Please design the long beam for the bed of a welding robot's floor rail. Each 2 m module has two, side by side, and we need 3,600 a year.

Take the beam's middle as datum, x along it. Its ends meet cross plates at x = ±980. It stands on two foot plates, 160 wide, at x = ±500. A guide track 60 wide lies along its top, from 25 mm inside the centreline to 35 mm outside, and needs flat support over that width. Cross ties meet its inner side, and on one of the two beams a rack bar runs along the outer side. All of these are welded on. A removable sheet cover rests on the top, from 30 mm inside the centreline inwards.

The carriage can put 10 kN on the beam midway between the feet. It may sag 0.1 mm there. Height is free up to 250 mm. The shop is dry but dusty.

Stiffness decides this beam, not strength. I take S235 box tube, 100 wide, 200 high and 6 thick, sawn square to 1,960 mm. It welds readily, and its flat sides take the ties and the rack bar without extra brackets.

With I = 17 million mm⁴, 10 kN over the 1 m between feet gives FL³/48EI = 0.06 mm. A 100 × 100 × 6 tube would sag about 0.3 mm and fail. Bending stress is only about 15 MPa.

The width follows from the track. The tube's corners have a 12 mm radius, so a 100 mm top is flat to 38 mm either side of the centreline, and the track reaches 35. An 80 mm tube would be flat only to 28.

The beam has no holes or machined faces. Everything fixed to it is welded on, so sawing to length is the only cut.

The model, in build123d:

```python
"""Rail beam."""

import math
from build123d import *

def polar(radius, angle, centre=(0, 0)):
    return centre[0] + radius * math.cos(math.radians(angle)), centre[1] + radius * math.sin(math.radians(angle))


CENTRE = (0, 0)
MODULE = 2000
BEAM = (100, 200, 6)
JOINT_PLATE = 20


def spot(way, level, u=0, v=0):
    return Vector({"X": (level, u, v), "Y": (u, level, v), "Z": (u, v, level)}[way[1]])


def corners(points):
    """The corner circles (u, v, radius) of a counter-clockwise polygon with rounded corners; hollow corners get a negative radius."""
    circles = []
    for before, (u, v, radius), after in zip(points[-1:] + points, points, points[1:] + points[:1]):
        a, b = (Vector(p[0] - u, p[1] - v).normalized() for p in (before, after))
        centre = Vector(u, v) + (a + b) * (radius / abs(a.cross(b).Z))
        circles.append((centre.X, centre.Y, math.copysign(radius, b.cross(a).Z)))
    return circles


def oblong(u0, u1, v0, v1, radius):
    return corners([(u0, v0, radius), (u1, v0, radius), (u1, v1, radius), (u0, v1, radius)])


def centred(width, height, radius, centre=CENTRE):
    return oblong(centre[0] - width / 2, centre[0] + width / 2, centre[1] - height / 2, centre[1] + height / 2, radius)


def wrap(circles):
    """The arcs (centre, radius, first angle, sweep) that a band makes, laid counter-clockwise round the circles."""
    normals = [math.degrees(math.atan2(b[1] - a[1], b[0] - a[0]) - math.acos((a[2] - b[2]) / math.dist(a[:2], b[:2])))
               for a, b in zip(circles, circles[1:] + circles[:1])]
    return [((u, v), r, came, (goes - came) % 360 if r > 0 else -((came - goes) % 360))
            for (u, v, r), came, goes in zip(circles, normals[-1:] + normals, normals)]


def band(circles, way="+Z", level=0):
    """That band as a face."""
    arcs = [[spot(way, level, *polar(r, first + sweep * part, centre)) for part in (0, 0.5, 1)] for centre, r, first, sweep in wrap(circles)]
    edges = [edge for a, b in zip(arcs, arcs[1:] + arcs[:1]) for edge in (Edge.make_three_point_arc(*a), Edge.make_line(a[2], b[0]))]
    return Face(Wire(edges))


def prism(circles, way, low, high, mode=Mode.ADD):
    return extrude(band(circles, way, low), high - low, spot(way, 1), mode=mode)


def box_tube(width, height, wall, way, length):
    prism(centred(width, height, 2 * wall), way, -length / 2, length / 2)
    prism(centred(width - 2 * wall, height - 2 * wall, wall), way, -length / 2, length / 2, Mode.SUBTRACT)


with BuildPart() as part:
    box_tube(*BEAM, "+X", MODULE - 2 * JOINT_PLATE)

result = part.part
```
